The left end of an outdoor switchgear cabinet closes a room with 10 kV cables, from the doorway in front to the transformer tank behind. Lengths run from the cabinet's corners, heights from the top of the plinth that it stands on.

- The cabinet is 800 mm deep. Its base ends at height 50, its roof starts at 1750.
- Front: the doorway starts 45 mm from the corner, between heights 90 and 1710. The door's sponge seal needs an edge 15 mm outside the wall's face.
- Two hinges take M5 screws 13 mm from the corner, 21 mm above and below heights 270 and 1530. Gusts of 20 m/s put 222 N on the door.
- Rear: the tank's opening starts 76 mm from the corner. Five M8 bolts sit 61 mm from it, at heights 190 to 1310, and may be 4 mm off.
- Air must pass low and high, but not driving rain. Slotted screens of 130 × 470 mm stand inside at mid-depth, centred at heights 425 and 1373.
- 300 a year.

Rain finds seams, so one sheet runs from the doorway round both corners to the tank's opening. It is 2 mm DC01, turret-punched and folded. Only the louvres need a forming tool.

- **Air.** Two banks of 20 louvres, each 100 mm long at 22 mm pitch, make fields about 430 mm high that the screens cover. The hoods stand out 8 mm and open downward, so falling rain runs over them. Each leaves a slot about 90 × 6 mm. Forty give 40 × 5.4 = 216 cm² before the screens.
- **Doorway.** The front edge is folded outward into a 15 mm lip. It meets the door's seal and keeps water that runs down the wall out of the opening. The lip is cut away at both ends, where the sill and the head rail join it.
- **Tank bolts.** The holes are 16 mm. An M8 bolt can then sit 4 mm off in any direction, which is what two large weldments may need.
- **Hinges.** Four 5.5 mm holes take their screws.

The part in CadQuery (millimetres):

```python
"""End wall."""

import cadquery as cq

SIDES = (-1, 1)


def row(count, pitch, middle=0):
    return [middle + (i - (count - 1) / 2) * pitch for i in range(count)]


CLEAR = {4: 4.5, 5: 5.5, 6: 6.6, 8: 9, 10: 11, 12: 13.5, 20: 21}
WIDE_HOLE = 16
DEPTH = 800
EAVES = 1750
T = 2  # sheet, and its inside bend radius
BEND = 2 * T
BASE_H = 50
RAIL_H, LIP = 40, 15
SILL, HEAD = BASE_H + RAIL_H, EAVES - RAIL_H
HV_OPENING = (45, 540)
LOUVRE_L, LOUVRE_W, LOUVRE_H, LOUVRE_PITCH, LOUVRES = 100, 12.5, 8, 22, 20
LOUVRE_BANK_Z = (210, 1158)
DOOR_LAP = 20
HINGE_OUT = 12
HINGE_Z = (270, 1530)
HINGE_SCREW = 21
TANK_X = 700
THROAT_W, THROAT_Z = 1248, (126, 1374)  # the clear opening to the cabinet
THROAT_X = (TANK_X - THROAT_W / 2, TANK_X + THROAT_W / 2)
THROAT_BOLT = 15
THROAT_MID, THROAT_BOLTS = sum(THROAT_Z) / 2, row(5, 280)


def louvre_hood():
    """The form of one louvre on x = 0: it stands out toward -x and opens downward."""
    half = LOUVRE_L / 2
    ends = (
        cq.Workplane("XY")
        .polyline([(0, -half), (-LOUVRE_H, LOUVRE_H - half), (-LOUVRE_H, half - LOUVRE_H), (0, half)])
        .close()
        .extrude(LOUVRE_W)
    )
    return (
        cq.Workplane("XZ")
        .polyline([(0, 0), (0, LOUVRE_W), (-LOUVRE_H, 0)])
        .close()
        .extrude(half, both=True)
        .intersect(ends)
    )


jamb = HV_OPENING[0]

# The bent sheet
part = (
    cq.Workplane("XY", origin=(0, 0, BASE_H))
    .polyline([
        (THROAT_X[0], DEPTH), (0, DEPTH), (0, 0), (jamb - T, 0), (jamb - T, -LIP),
        (jamb, -LIP), (jamb, T), (T, T), (T, DEPTH - T), (THROAT_X[0], DEPTH - T),
    ])
    .close()
    .extrude(EAVES - BASE_H)
)
for x, y, radius in [
    (0, DEPTH, BEND), (T, DEPTH - T, T),
    (0, 0, BEND), (T, T, T),
    (jamb, T, BEND), (jamb - T, 0, T),
]:
    corner = cq.selectors.NearestToPointSelector((x, y, (BASE_H + EAVES) / 2))
    part = part.edges(corner).fillet(radius)

# The upright rain lip ends where the sill and the head rail meet it
for bottom, top in ((BASE_H, SILL - BEND), (HEAD + BEND, EAVES)):
    part = part.cut(
        cq.Workplane("XY", origin=(jamb - BEND, -LIP, bottom))
        .box(BEND, LIP + T, top - bottom, centered=False)
    )

# The lower and the upper louvre bank
hood = louvre_hood().val()
heights = [z + i * LOUVRE_PITCH for z in LOUVRE_BANK_Z for i in range(LOUVRES)]
hoods = (
    cq.Workplane("XY")
    .pushPoints([(0, DEPTH / 2, z) for z in heights])
    .eachpoint(lambda loc: hood.moved(loc))
)
part = part.union(hoods).cut(hoods.translate((T, 0, 0)))

# Hinge holes
hinge_x = jamb - DOOR_LAP - HINGE_OUT
part = part.cut(
    cq.Workplane("XZ", origin=(0, T, 0))
    .pushPoints([(hinge_x, z + s * HINGE_SCREW) for z in HINGE_Z for s in SIDES])
    .circle(CLEAR[5] / 2)
    .extrude(T)
)

# Throat bolt holes
part = part.cut(
    cq.Workplane("XZ", origin=(0, DEPTH, 0))
    .pushPoints([(THROAT_X[0] - THROAT_BOLT, THROAT_MID + z) for z in THROAT_BOLTS])
    .circle(WIDE_HOLE / 2)
    .extrude(T)
)

result = part
```
